Holds a small air-driven rotary actuator under a vacuum chamber, in line with a shutter shaft that comes down through the floor. Datum: the shaft's axis and the floor's underside.

- Floor: two M5 threads, 11 mm deep, at x = ±11, y = 50.
- Actuator: its upper face lies 66 mm below the floor. It has a 14 mm centring spigot and M4 threads at x = ±15; the screws go in from above.
- In between: the shaft's gland, whose nut of 41.6 mm across corners reaches 8 mm down and whose 25.4 mm thread reaches 20 mm, then a coupling of 20 mm diameter. Its set screws must be reachable.
- The coupling accepts 1.2 mm of offset and 3° of tilt.
- Torque: 0.8 N m at most. The actuator weighs about 130 g.
- Side room: 35 mm each way in x.
- Water fittings are close by. 60 a year.

The coupling forgives 1.2 mm and 3°, so a bent sheet is accurate enough and a milled block would be wasted.

- **Material and process:** 3 mm 304, laser-cut, bent twice and tumbled. Stainless needs no paint beside the water fittings.
- **Shape:** a Z, 40 mm wide. The ear lies under the floor, the web drops at y = 33 to 36, and the foot lies on the actuator's face.
- **Clearance:** the web's inner face is 12 mm from the nut's corners. The other three sides are open, which leaves the coupling's set screws in reach.
- **Holes:** 14.2 mm centres the spigot; two of 4.5 mm take the actuator's screws and two of 5.5 mm the floor's.
- **Load:** 0.8 N m on screws 22 mm apart is 36 N at each.
- **Bends:** 4 mm inside radius.

The part in CadQuery (millimetres):

```python
"""Actuator bracket. Screwed under the floor beside the gland, once a socket has tightened the gland's nut.

The shaft's axis is x = y = 0; z = 0 is the floor's upper face, 20 mm above its underside.
"""

import cadquery as cq

CLEAR = {3: 3.4, 4: 4.5, 5: 5.5, 6: 6.6, 8: 9, 10: 11}
CH_PLATE = 20
BRACKET_W, BRACKET_Y, BRACKET_R, BRACKET_SCREWS, ACTUATOR_SPIGOT = 40, (-20, 36, 60), 4, ((-11, 50), (11, 50)), 14
BRACKET_T = 3
ACTUATOR_Z = -86
ACTUATOR_PITCH = 30


def holes(d, points, a, b):
    """Cylinders at points of the XY plane, from a to b along Z."""
    return cq.Workplane("XY", origin=(0, 0, a)).pushPoints(points).circle(d / 2).extrude(b - a)


top, foot, (tip, web, ear) = -CH_PLATE - BRACKET_T, ACTUATOR_Z, BRACKET_Y
outer_r = BRACKET_R + BRACKET_T

# The folded sheet, drawn from the side
bracket = (
    cq.Workplane("YZ")
    .moveTo(tip, foot)
    .lineTo(web - outer_r, foot)
    .tangentArcPoint((web, foot + outer_r), relative=False)
    .lineTo(web, top - BRACKET_R)
    .tangentArcPoint((web + BRACKET_R, top), relative=False)
    .lineTo(ear, top)
    .lineTo(ear, top + BRACKET_T)
    .lineTo(web + BRACKET_R, top + BRACKET_T)
    .tangentArcPoint((web - BRACKET_T, top - BRACKET_R), relative=False)
    .lineTo(web - BRACKET_T, foot + outer_r)
    .tangentArcPoint((web - outer_r, foot + BRACKET_T), relative=False)
    .lineTo(tip, foot + BRACKET_T)
    .close()
    .extrude(BRACKET_W / 2, both=True)
)

result = (
    bracket
    .cut(holes(CLEAR[5], BRACKET_SCREWS, top, top + BRACKET_T))
    .cut(holes(ACTUATOR_SPIGOT + 0.2, [(0, 0)], foot, foot + BRACKET_T))
    .cut(holes(CLEAR[4], [(-ACTUATOR_PITCH / 2, 0), (ACTUATOR_PITCH / 2, 0)], foot, foot + BRACKET_T))
)
```
